Design the middle section of a servo's housing, 14.2 mm high, clamped between two plastic sections of 40.3 x 20.2 mm with 1 mm corners; it must carry off about 2.3 W from the motor, and 50,000 are needed a year at a low price. With the origin in the middle of its lower face, a motor can of 17 mm diameter passes right through at x = -10.5, a potentiometer 10 mm square and 17.2 mm over its ears (along y) hangs 4.5 mm down from the top at x = 10, and four 2 mm screws run through at x ±17.8, y ±7.7. Locating lips of the neighbours enter 0.8 mm from x = -3.7 on, with outer faces at y ±8.75 and x = 18.8, and a rubber lead bush with a neck 4.9 mm square crosses the wall at x = 20.15, centred 1.2 mm below the lower face.

The heat calls for metal round the motor, and everything inside runs straight through, so a slice of extruded 6063 does the job. It is sawn, faced at both ends and anodised black. The section has two hollows, a motor seat and a bay for the electronics, with a web of about 1.1 mm between them and 1.25 mm outer walls along the bay.

An extruded bore isn't round enough to lie close to the can, so it comes out at 16.6 mm and is bored to 17.05. That leaves 0.025 mm all round for the heat to cross. The screw channels are 2.3 mm wide and open inward by 1.5 mm slits. They are therefore part of the two hollows, and the die needs no slender cores for them. Besides a 0.3 mm lead-in at the top of the seat, the only other cut is a notch 4.6 mm wide and 1.1 mm high, which squeezes the rubber neck by 0.3 mm.

The model, in CadQuery:

```python
"""Centre case. Heights count from the servo's base: the lower face, the brief's datum, lies at z = 5.8."""

import math
import cadquery as cq

LENGTH = 40.3
WIDTH = 20.2
CORNER_R = 1.0
Z_CASE = 5.8
Z_DECK = 20.0
LEAD_IN = 0.3
SCREW_X, SCREW_Y = 17.8, 7.7
SCREW_PLACES = [(sx * SCREW_X, sy * SCREW_Y) for sx in (-1, 1) for sy in (-1, 1)]
STAGE_1 = (0.3, 10, 52)
STAGE_4 = (0.4, 13, 43)


def centre_distance(stage):
    return stage[0] * (stage[1] + stage[2]) / 2


X_OUTPUT = 10.0
X_CENTRE = X_OUTPUT - centre_distance(STAGE_4)
X_MOTOR = X_CENTRE - centre_distance(STAGE_1)
MOTOR_D = 17.0
CASE_H = Z_DECK - Z_CASE
CASE_WALL, CASE_WEB = 1.25, 1.1
SEAT_D = 17.05
CHANNEL_D, CHANNEL_SLIT, CHANNEL_WALL = 2.3, 1.5, 0.9
BAY_R = 0.6
Z_LEAD = 4.6
GROMMET_NECK = 4.6
NOTCH_H = Z_LEAD + GROMMET_NECK / 2 - Z_CASE


def electronics_bay():
    """The bay between the motor's web, the outer walls and the two screw channels beside it."""
    x_wall, y_wall = LENGTH / 2 - CASE_WALL, WIDTH / 2 - CASE_WALL
    web_r = MOTOR_D / 2 + CASE_WEB
    boss_r = CHANNEL_D / 2 + CHANNEL_WALL
    x_web = X_MOTOR + math.sqrt(web_r**2 - y_wall**2)
    x_boss = SCREW_X - math.sqrt(boss_r**2 - (y_wall - SCREW_Y) ** 2)
    y_boss = SCREW_Y - math.sqrt(boss_r**2 - (x_wall - SCREW_X) ** 2)
    x_mid = SCREW_X - boss_r * math.sqrt(0.5)
    y_mid = SCREW_Y - boss_r * math.sqrt(0.5)
    return (
        cq.Workplane("XY", origin=(0, 0, Z_CASE))
        .moveTo(x_web, y_wall)
        .lineTo(x_boss, y_wall)
        .threePointArc((x_mid, y_mid), (x_wall, y_boss))
        .lineTo(x_wall, -y_boss)
        .threePointArc((x_mid, -y_mid), (x_boss, -y_wall))
        .lineTo(x_web, -y_wall)
        .threePointArc((X_MOTOR + web_r, 0), (x_web, y_wall))
        .close()
        .extrude(CASE_H)
        .edges("|Z")
        .fillet(BAY_R)
    )


base = cq.Workplane("XY", origin=(0, 0, Z_CASE))

case = base.rect(LENGTH, WIDTH).extrude(CASE_H).edges("|Z").fillet(CORNER_R)
case = case.cut(electronics_bay())

# Motor seat with its lead-in
case = case.cut(base.center(X_MOTOR, 0).circle(SEAT_D / 2).extrude(CASE_H))
case = case.cut(
    cq.Workplane(
        obj=cq.Solid.makeCone(
            SEAT_D / 2, SEAT_D / 2 + LEAD_IN, LEAD_IN, pnt=cq.Vector(X_MOTOR, 0, Z_DECK - LEAD_IN)
        )
    )
)

# Four open screw channels
case = case.cut(base.pushPoints(SCREW_PLACES).circle(CHANNEL_D / 2).extrude(CASE_H))
for x, y in SCREW_PLACES:
    inward = math.degrees(math.atan2(-y, (X_MOTOR if x < 0 else X_OUTPUT) - x))
    slit = (
        cq.Workplane("XY")
        .box(2 * CHANNEL_D, CHANNEL_SLIT, CASE_H, centered=(False, True, False))
        .rotate((0, 0, 0), (0, 0, 1), inward)
        .translate((x, y, Z_CASE))
    )
    case = case.cut(slit)

# The upper part of the grommet's notch
case = case.cut(
    cq.Workplane("XY", origin=(LENGTH / 2, 0, Z_CASE))
    .box(4 * CASE_WALL, GROMMET_NECK, NOTCH_H, centered=(True, True, False))
)

result = case
```
